Two rubber strips, one in front and one behind, close the roller chamber of a sweeping robot, and this piece holds each of them evenly against a steel sheet. The rubber is 2 mm thick and 334 mm long and should be squeezed to 1.7 mm. M3 screws or studs pass through it on one line, at 30, 90 and 150 mm to each side of the middle, and there is 6 mm of room above and below that line. Grit and litter rub on the strips, which are replaced when worn; 400 clamps are needed a year.

Screw heads alone would grip the rubber at six points and let it gape over the 60 mm between them. A flat steel strip spreads the grip along the whole 334 mm.

It is 10 mm wide, which keeps 5 mm on each side of the screw line and stays inside the 6 mm of room. At 2 mm thick it bridges from screw to screw. The six holes are 3.4 mm, so it drops over studs as well as screws, and because it is symmetrical it fits at the front or the rear, either way round.

Laser-cut S235 needs no bend and no tool. Powder coating protects it from damp dirt, and it is used again when the rubber is changed.

CAD program (CadQuery, mm):

```python
"""Skirt clamp."""

import cadquery as cq

CLEAR = {3: 3.4, 4: 4.5, 5: 5.5, 6: 6.6}  # clearance holes
DECK_HALF = 167
HOOD_T = 2
CLAMP_HALF = 5
SKIRT_SCREW_X = (-150, -90, -30, 30, 90, 150)


reach = CLAMP_HALF
t = HOOD_T

strip = (
    cq.Workplane("XY")
    .rect(2 * DECK_HALF, reach + CLAMP_HALF)
    .extrude(t)
    .faces(">Z")
    .workplane(origin=(0, 0, t))
    .pushPoints([(x, 0) for x in SKIRT_SCREW_X])
    .hole(CLEAR[3])
)

result = strip
```
